This cover closes the underside of a small servo and keeps its circuit board from dropping. Origin at the middle of the base, X along the case, Z up, mm.
- The case above is 35.5 x 15 and ends at z 5.6. It has M1.4 threads at (±16.35, ±6.05). The screws are 6 long with heads 2.6 x 1.4, and need 2 of thread.
- Two lips hang from the case to z 5, 13.36 apart over their outsides, from x 2.4 to 13.2. Pegs on them reach z 4.3.
- Board: 14.2 x 13.2 x 0.8, centred at x 7.75, underside z 4.2, with parts and solder below it.
- Motor: 17 across at x −8.2, reaching down to z 3.8. Its 5 mm hub reaches z 2.8 and two tags at y ±3.6 reach z 1.5.
- A PET insulator 0.2 thick is glued to the cover's floor, under the live tags and the board's solder.
- The servo drops through an opening of 36 x 15.5, locally 17.5. Nothing may lie below z −2.8.
- Vibration; 5,000 a year.

Milled 6061-T6, anodised, suits 5,000 a year without a casting tool and gives thin, accurate walls. The cover is 5.6 mm high with a 0.8 mm floor.

A rebate of 14.4 x 13.4 mm does two jobs. Its walls fit round the case's lips and line the cover up sideways, and its ledge at z 4.1 sits 0.1 mm under the board, which can't fall even if its bedding lets go.

The motor's pocket lines it up lengthwise. It goes down to z 3.6, leaving 0.2 mm under the can, and is open at both sides because the can is wider than the cover. A deeper tray clears the hub, tags and solder. With the insulator on its floor, 0.5 mm is left under the tags.

The screw heads sit in corner recesses 1.8 mm deep and stay 0.4 mm inside the base. That leaves 3.8 mm of cover under each head and 2.2 mm of screw in the thread. The tray narrows to 6.8 mm between the recesses, so they don't break into it.

The model, in CadQuery:

```python
"""Bottom cover."""

import cadquery as cq

LENGTH, WIDTH, CORNER_R = 35.5, 15, 1.2
LOW_SEAM = 5.6
CHAMFER = 0.3  # round the base
SCREW_X, SCREW_Y = 16.35, 6.05
RECESS_R, RECESS_DEPTH = 2, 1.8  # round the lower screws
WINDOW_WIDTH, WINDOW_FOOT = 10.2, 3.6
MOTOR_X = -8.2
LEAD_IN = 0.2
FLOOR = 0.8
MOTOR_BORE = 17.1
BOARD_ROOM_WIDTH = 11.8
END_WALL = 1.2
POCKET_R = 1.6
TRAY_END = 13.9
TRAY_TONGUE = 6.8
CASE_SCREW_HOLE = 1.6
BOARD_X = 7.75
BOARD_Z = 4.2
BOARD_LENGTH = 14.2
BOARD_WIDTH = 13.2
BOARD_R = 1.5
BOARD_PLAY, LEDGE_GAP = 0.1, 0.1  # round the board, and under it
LEDGE_Z = BOARD_Z - LEDGE_GAP
CORNERS = [(sx * SCREW_X, sy * SCREW_Y) for sx, sy in ((-1, -1), (1, -1), (1, 1), (-1, 1))]


def level(z):
    return cq.Workplane("XY", origin=(0, 0, z))


def body():
    return (
        level(0)
        .rect(LENGTH, WIDTH)
        .extrude(LOW_SEAM)
        .edges("|Z")
        .fillet(CORNER_R)
        .faces("<Z")
        .edges()
        .chamfer(CHAMFER)
    )


def corner_cuts(radius):
    """The four corners of the body, each rounded about its screw."""
    return (
        level(0)
        .rarray(2 * SCREW_X + 2 * radius, 2 * SCREW_Y + 2 * radius, 2, 2)
        .rect(4 * radius, 4 * radius)
        .extrude(RECESS_DEPTH)
        .edges("|Z")
        .fillet(radius)
    )


def motor_room():
    """The motor's bore, squared where it breaks through both sides."""
    height = LOW_SEAM - WINDOW_FOOT
    bore = level(WINDOW_FOOT).center(MOTOR_X, 0).circle(MOTOR_BORE / 2).extrude(height)
    window = level(WINDOW_FOOT).center(MOTOR_X, 0).rect(WINDOW_WIDTH, 2 * WIDTH).extrude(height)
    return bore.union(window)


def board_rebate():
    return (
        level(LEDGE_Z)
        .center(BOARD_X, 0)
        .rect(BOARD_LENGTH + 2 * BOARD_PLAY, BOARD_WIDTH + 2 * BOARD_PLAY)
        .extrude(LOW_SEAM - LEDGE_Z)
        .edges("|Z")
        .fillet(BOARD_R + BOARD_PLAY)
    )


def tray():
    half = BOARD_ROOM_WIDTH / 2
    return (
        level(FLOOR)
        .moveTo(MOTOR_X, -half)
        .lineTo(TRAY_END, -half)
        .lineTo(TRAY_END, half)
        .lineTo(MOTOR_X, half)
        .threePointArc((MOTOR_X - half, 0), (MOTOR_X, -half))
        .close()
        .extrude(LOW_SEAM - FLOOR)
        .edges("|Z and >X")
        .fillet(POCKET_R)
    )


def tray_pocket():
    """The tray, carried on between the screw recesses at both ends."""
    tongue = level(FLOOR).slot2D(LENGTH - 2 * END_WALL, TRAY_TONGUE).extrude(LOW_SEAM - FLOOR)
    return tray().union(tongue)


def make_bottom_cover():
    cover = body().cut(corner_cuts(RECESS_R)).cut(board_rebate())
    rim = cover.faces(">Z").val().innerWires()[0]
    cover = cover.newObject(rim.Edges()).chamfer(LEAD_IN)
    cover = cover.cut(motor_room()).cut(tray_pocket())
    screw_holes = level(0).pushPoints(CORNERS).circle(CASE_SCREW_HOLE / 2).extrude(LOW_SEAM)
    return cover.cut(screw_holes)


result = make_bottom_cover()
```
